One lever has to lock both the arm and the leg of a drone open, click in by itself and release under a thumb from above. It swings by 9 degrees on a 5 mm pin, the datum, in a slot 11.8 mm wide whose walls stand 6.5 mm behind and 4.5 mm in front of the pin. The arm's catch face lies 3.3 mm in front and 18.5 mm below, is 2.4 mm long and 9.8 mm wide, with a 4.6 mm gap in its middle. The leg's lies 2.8 mm in front and 49 mm below, 3.2 mm long and 10 mm wide. Both point at the pin, and each can push with 1,600 N. A 4 mm spring presses forward 8.7 mm below the pin, and a 4 mm cable crosses the slot's middle 12 to 26 mm below it. The arm's top is 5 mm below the pin. Yearly need: 480.

Both catches push toward the pin, so the lever is a strut, and its spring only has to move it. Below the waist it splits into two blades of 3.4 mm with a 4.6 mm lane between them, through which the cable passes.

The most stressed place is behind the arm's catch, where each blade is 4 mm deep. The leg's force passes 2.7 mm beside its middle: 1,600 / 27 + 1,600 × 2.7 / 18 = about 300 MPa. That is beyond 6061, so I take 7075-T6, hard anodised because the catches rub.

The lever is 11.4 mm wide in its 11.8 mm slot. The sloping front lets arm and leg push it aside as they open. Its back is cut at 9 degrees, so it lies flat on the rear wall when pressed. The thumb pad reaches forward over the arm. The whole side view, with catches and pivot, is milled in one set-up, which keeps the catches true to the pin.

CAD program (build123d, mm):

```python
"""Latch lever."""

import math
from build123d import *

LEAD = 0.3  # lead-in of bores and pins
BLOCK_T = 16
BLOCK_TOP = 18
CORNER_R = 2.2  # inside corners
PIN_D = 5
TIE = (-7.5, 12.5)  # cross pin above the arm, on which the latch swings
LATCH_W, LATCH_HUB, LATCH_SWING, LATCH_WAIST = 11.4, 5, 9, 1.5  # below its waist the latch is a fork, with a blade each side of the harness
LATCH_BACK, LATCH_FRONT = -14, -3  # the walls that it swings between
THUMB_X, THUMB_Z, THUMB_T = 5, 19.5, 2.7  # its pad, over the arm
ARM_CATCH, ARM_GRIP, LEG_CATCH, LEG_GRIP, CATCH_PLAY = (-4.2, -6), 2.4, (-4.7, -36.5), 3.2, 0.1  # middle and length of the faces that it props
CATCH_ROOT = 1.6
LANE = 4.6
LEG_PIVOT = (3, -40.5)
DOWN = (Align.CENTER, Align.CENTER, Align.MAX)
CUT = Mode.SUBTRACT


def outline(*corners):
    """A polygon; a corner given as (x, y, r) is rounded."""
    with BuildSketch() as sketch:
        Polygon(*[c[:2] for c in corners], align=None)
        for x, y, r in [c for c in corners if len(c) == 3]:
            fillet(sketch.vertices().sort_by_distance((x, y, 0))[0], r)
    return sketch.sketch


def prism(sketch, plane, start, end, mode=Mode.ADD):
    """Extrudes a sketch between two offsets from a plane."""
    extrude(plane.offset(start) * sketch, amount=end - start, dir=plane.z_dir, mode=mode)


def block(x, y, z, mode=Mode.ADD):
    """A box between three pairs of limits."""
    with Locations((min(x), min(y), min(z))):
        Box(abs(x[1] - x[0]), abs(y[1] - y[0]), abs(z[1] - z[0]), align=Align.MIN, mode=mode)


def bore(places, d, depth, lead=LEAD):
    """Holes with a lead-in, down the -z of each place."""
    with Locations(*places):
        Cylinder(d / 2, depth, align=DOWN, mode=CUT)
        if lead:
            Cone(d / 2, d / 2 + lead, lead, align=DOWN, mode=CUT)


def facing(at, normal, x_dir=None):
    return Location(Plane(at, x_dir=x_dir, z_dir=normal))


def on_catch(middle, along, lift=0):
    """A point on a face that the latch props. The face is square to the latch's pin, so that no load turns the latch."""
    x, z, _ = (Vector(TIE) - Vector(middle)).normalized()
    return middle[0] + along * z + lift * x, middle[1] - along * x + lift * z


SIDE = Plane.XZ  # an arm's side view; offsets from it run along -y


def latch_outline():
    """From the side. The arm's tongue and the leg's heel each push its front aside as they open, and it springs back over them."""
    (tx, tz), swing = TIE, math.radians(LATCH_SWING)
    tail, lean = tx - LATCH_HUB, math.tan(swing)
    spine = tx + (LATCH_BACK - tx) / math.cos(swing)  # its back lies flat on the room's wall when the pad is pressed
    heel = on_catch(LEG_CATCH, -LEG_GRIP / 2, CATCH_PLAY)[1]
    return outline((tail, BLOCK_TOP, 1.5), (tail, tz - (tail - spine) / lean), (spine + (tz - heel) * lean, heel), on_catch(LEG_CATCH, LEG_GRIP / 2, CATCH_PLAY),
                   (*on_catch(ARM_CATCH, -ARM_GRIP / 2 - CATCH_ROOT - CATCH_PLAY, CATCH_PLAY), CATCH_ROOT), on_catch(ARM_CATCH, ARM_GRIP / 2, CATCH_PLAY), (LATCH_FRONT, LATCH_WAIST),
                   (LATCH_FRONT, tz + 2, CORNER_R), (THUMB_X, THUMB_Z - THUMB_T, 1), (THUMB_X, THUMB_Z, 1), (LATCH_FRONT, BLOCK_TOP, 6))


half = LATCH_W / 2
with BuildPart() as lever:
    prism(latch_outline(), SIDE, -half, half)
    block((-BLOCK_T, 0), (-LANE / 2, LANE / 2), (LEG_PIVOT[1], LATCH_WAIST), CUT)
    bore([facing((TIE[0], s * half, TIE[1]), (0, s, 0)) for s in (-1, 1)], PIN_D, LATCH_W)

result = lever.part
```
